A robot mower's front deck rolls on a lengthwise pin in the rear body, and must be stopped at 12 degrees either way. The part that does this sits on the pin's end and turns with it. Seen along the pin's axis, the pin is 20 mm across with two upright flats 17 mm apart. Two rubber buffers in the rear body, 8 mm high and of 65 Shore A, with flat tops 12.5 mm across round a 6.8 mm screw hole, stand 31 mm to each side, their tops 18.7 mm below the axis. Along the pin there is 3.1 mm between a bush's flange and a circlip. Nose down on a slope, the deck's front load is 77 N; with all of it on one wheel, 176 mm off the middle, the stop takes 13.6 N m. Damp air inside the housing; 2,000 a year.

The 3.1 mm slot between bush and circlip suggests a flat plate, so the arm is 3 mm stainless 304, cut by laser. At this volume no press tool is needed, and tumbling breaks the edges.

Its hole copies the pin: 20.2 mm across with flats 17.15 mm apart, so the arm slides on and can't turn. Each arm's lower corner lies 38 mm out and 11 mm below the axis. Rolled by 12 degrees it comes down to 11 cos 12 + 38 sin 12 = 18.7 mm, which is the top of the buffer.

Contact is then about 35 mm from the axis, so 13.6 N m presses with 390 N. The plate is 32 mm deep round the hole and bends there at 13,600 / 383 = 36 MPa, far below yield. The arms are 22 mm deep out to their tips and are stressed less.

The rubber is the weak spot. Even over a buffer's whole top of 86 mm², 390 N is 4.5 MPa, about the rubber's own modulus, and squeezes it by some 3 mm; the arm's 3 mm edge sinks deeper still. At 35 mm from the axis that is 5 degrees, so under full load rubber lets the deck roll to 17 degrees or more and misses the 12. The rear body's designer is therefore asked for buffers of acetal in the same size, which the corner dents by only a few tenths of a millimetre, or about half a degree.

The outline is the same left and right, so one piece stops both ways. But the hole also takes it upside down, and arms that taper from above to 9 mm at their tips would then let the deck roll to about 32 degrees before they met a buffer. So the upper edge mirrors the lower, with corners 38 mm out and 11 mm above the axis: either way up is right, and the arm swings no wider.

The part in OpenSCAD (millimetres):

```openscad
// Stop arm.

$fn = 96;

PIVOT_D = 20;
ARM_T = 3;
ARM_TIP = [38, 11];
PIN_FLATS = 17;

y = ARM_TIP[0];
z = ARM_TIP[1];

module pivot_hole() {
    intersection() {
        circle(PIVOT_D / 2 + 0.1);
        square([PIN_FLATS + 0.15, 30], center = true);
    }
}

linear_extrude(ARM_T)
    difference() {
        // The upper edge mirrors the lower, so that either way up is right
        polygon([
            [-y, -z], [-18, -z], [-10, -16], [10, -16], [18, -z], [y, -z],
            [y, z], [18, z], [10, 16], [-10, 16], [-18, z], [-y, z]
        ]);
        pivot_hole();
    }
```
